- Function: stand in each corner of a wheeled box, square its two walls, and pass a deck post's load to the wheel mounting below.
- Datum: the foot's outer corner; x and y run along the two walls, z up.
- Height from floor plate to deck: 197 mm. Rails begin 41 mm from the corner.
- Wall screws: M4, 9 mm from the corner on both outer faces, at z = 11, 90 and 169, reaching 6 mm in.
- Top: M12 stud at (17, 17), reaching 20 mm in.
- Foot: M5 screws at (13.1, 27.3) and (27.3, 13.1), reaching 12 mm in; 4 mm dowels at (14.5, 14.5) and (27.3, 27.3), reaching 8.5 mm in.
- Worst load: the wheel pushes the mounting up with 345 N (172 N is half the laden weight, and 173 N comes from a hand that leans on the drive pin in one wall with 250 N), 36 mm outside the corner on the diagonal, so it levers on that corner and pulls at the foot screws.
- Quantity: 20 a year.

Squareness matters more than strength here. The wheel's leverage puts about 345 × 36 / 28 = 440 N on the two foot screws together, which is little for M5 threads 14 mm deep. So I take solid 35 mm square bar in 6061-T6: its faces square the walls, and about 5 mm of metal remains beyond the farthest foot thread.

The bar is sawn, then both ends are milled in one set-up so that it stands upright. The dowel holes are reamed to 3.98 mm for a press fit, 10 mm deep.

Wall screws enter from two faces at the same height, and their axes cross 9 mm in. The screws end 6 mm in, so they miss each other by about 1 mm, although the drilled holes meet. The threads run to 7.2 mm, so the screws don't bottom. The M12 thread is 23 mm deep for a stud that goes in 20 mm.

The model, in CadQuery:

```python
"""Corner pillar. Stands dowelled on the floor, squares the two walls that lie against it, and takes the post's load down to the caster."""

import math
import cadquery as cq

SHEET = 3.04
CORE = {4: 3.3, 5: 4.2, 6: 5.0, 12: 10.2}
DRILL_POINT = 140
SWIVEL_R = 293
CORNERS = {"near": -45, "right": 45, "far": 135, "left": 225}
PLATE_SCREW_R, PLATE_SCREW_GAP = 250, 20
DOWEL_RADII = (240, 258)
DOWEL_SEAT = 3.98
DOWEL_DEPTH = 10
SIDE = 400
WALL_H = 200
INSIDE = SIDE / 2 - SHEET
LOW_ROW, HIGH_ROW = 14, 172
MID_ROW = (LOW_ROW + HIGH_ROW) / 2
CORNER_SCREW = 188
PILLAR, PILLAR_H = 35, WALL_H - SHEET
PILLAR_SCREW = INSIDE - CORNER_SCREW
SIDE_THREAD, PLATE_THREAD = (7.2, 9.5), (14, 17)  # tapped and drilled depths in the pillar
POST_AT = 180
STUD_THREAD = (23, 29)


def turned_by(point, angle):
    x, y = point
    c, s = math.cos(math.radians(angle)), math.sin(math.radians(angle))
    return x * c - y * s, x * s + y * c


PLATE_HOLES = [(PLATE_SCREW_R - SWIVEL_R, side * PLATE_SCREW_GAP / 2) for side in (-1, 1)]
PLATE_DOWELS = [(radius - SWIVEL_R, 0) for radius in DOWEL_RADII]
FLOOR_PLATE_HOLES, FLOOR_DOWELS = [[turned_by((SWIVEL_R + x, y), angle) for angle in CORNERS.values() for x, y in holes] for holes in (PLATE_HOLES, PLATE_DOWELS)]


def half_section(*points):
    """The outline (radius, height) of a round piece."""
    return cq.Workplane("XZ").polyline(points).close()


def round_hole(d, depth):
    return cq.Workplane("XY").circle(d / 2).extrude(-depth)


def blind_thread(size, tapped, drilled):
    core = CORE[size] / 2
    point = core / math.tan(math.radians(DRILL_POINT / 2))
    return half_section(
        (0, 0), (size / 2, 0), (size / 2, -tapped), (core, -tapped), (core, -drilled), (0, -drilled - point)
    ).revolve(360, (0, 0), (0, 1))


def facing(origin, normal):
    return cq.Location(cq.Plane(origin, normal=normal))


def placed(tool, holes):
    return cq.Workplane("XY").newObject([tool.val().moved(facing(*hole)) for hole in holes])


PILLAR_SIDE_HOLES = [hole for z in (LOW_ROW - SHEET, MID_ROW - SHEET, HIGH_ROW - SHEET)
                     for hole in (((PILLAR_SCREW, 0, z), (0, -1, 0)), ((0, PILLAR_SCREW, z), (-1, 0, 0)))]
PILLAR_FOOT_HOLES, PILLAR_DOWELS = [[((INSIDE + x, INSIDE + y, 0), (0, 0, -1)) for x, y in holes if x < 0 and y < 0] for holes in (FLOOR_PLATE_HOLES, FLOOR_DOWELS)]
STUD_HOLE = ((INSIDE - POST_AT, INSIDE - POST_AT, PILLAR_H), (0, 0, 1))

pillar = (
    cq.Workplane("XY")
    .box(PILLAR, PILLAR, PILLAR_H, centered=False)
    .cut(placed(blind_thread(12, *STUD_THREAD), [STUD_HOLE]))
    .cut(placed(blind_thread(5, *PLATE_THREAD), PILLAR_FOOT_HOLES))
    .cut(placed(round_hole(DOWEL_SEAT, DOWEL_DEPTH), PILLAR_DOWELS))
    .cut(placed(blind_thread(4, *SIDE_THREAD), PILLAR_SIDE_HOLES))
)

result = pillar
```
